A circuit board with a row of magnetic sensors steers a tugger along floor tape, and this part houses it. The board is 170 x 36 x 1.6 mm, has two M3 screws 160 mm apart on its long axis, and needs 5 mm below and 9 mm above for its components. The case hangs under a flat bracket that closes it from above, 50 mm over the floor, with 4.5 mm holes 193 mm apart. The board's lead leaves upward through a bushed 10 mm hole in the bracket, 68 mm from the middle. At least 25 mm must stay free over the floor. Marker readers on the same bracket begin 145 mm from the middle. Nothing may weaken the magnetic field, and dust and scuffs come from below. The yearly number is 40.

Acetal leaves a magnetic field alone, takes scuffs and mills cleanly, and at 40 a year a block is milled sooner than a mould is paid for. The case is 206 x 50 x 18 mm, so its underside hangs 32 mm above the floor.

It is an open tray, since the bracket is its lid. The pocket is 180 x 40 mm, 5 mm longer than the board at each end and 2 mm wider at each side. Its middle 150 mm go down to a 2 mm floor. The ends stay 5 mm higher and carry the board, with a thread for M3 in each. Below the board are 5 mm for components and above it 9.4. The end walls are 13 mm thick, and each has a thread for the bracket's M4 screw in its middle. Pocket corners have a 5.5 mm radius, which suits a 10 mm cutter.

The part in build123d (millimetres):

```python
"""Guide case. Hangs under the bracket, whose underside at z = 0 closes it."""

from build123d import *

CASE_SIZE, CASE_POCKET, CASE_FLOOR, CASE_SCREWS, CASE_BOSS_H = (50, 206, 18), (40, 180), 2, 193, 5
GUIDE_SCREWS = 160
SIDES = (-1, 1)  # left or front first
CUT = Mode.SUBTRACT


def pair_y(span):
    return [(0, s * span / 2) for s in SIDES]


def block(x0, x1, y0, y1, z0, z1, r=0, mode=Mode.ADD):
    with Locations((x0, y0, z0)):
        box = Box(x1 - x0, y1 - y0, z1 - z0, align=Align.MIN, mode=Mode.PRIVATE)
    add(box.fillet(r, box.edges().filter_by(Axis.Z)) if r else box, mode=mode)


def slab(dx, dy, z0, z1, r=0, mode=Mode.ADD):
    block(-dx / 2, dx / 2, -dy / 2, dy / 2, z0, z1, r, mode)


def holes(d, points):
    """Through holes along z."""
    with Locations(*points):
        Hole(d / 2)


dx, dy, high = CASE_SIZE
floor = CASE_FLOOR - high
with BuildPart() as case:
    slab(dx, dy, -high, 0, 6)
    slab(*CASE_POCKET, floor + CASE_BOSS_H, 0, 5.5, CUT)
    slab(CASE_POCKET[0], GUIDE_SCREWS - 10, floor, 0, 5.5, CUT)
    holes(4, pair_y(CASE_SCREWS))
    holes(3, pair_y(GUIDE_SCREWS))

result = case.part
```
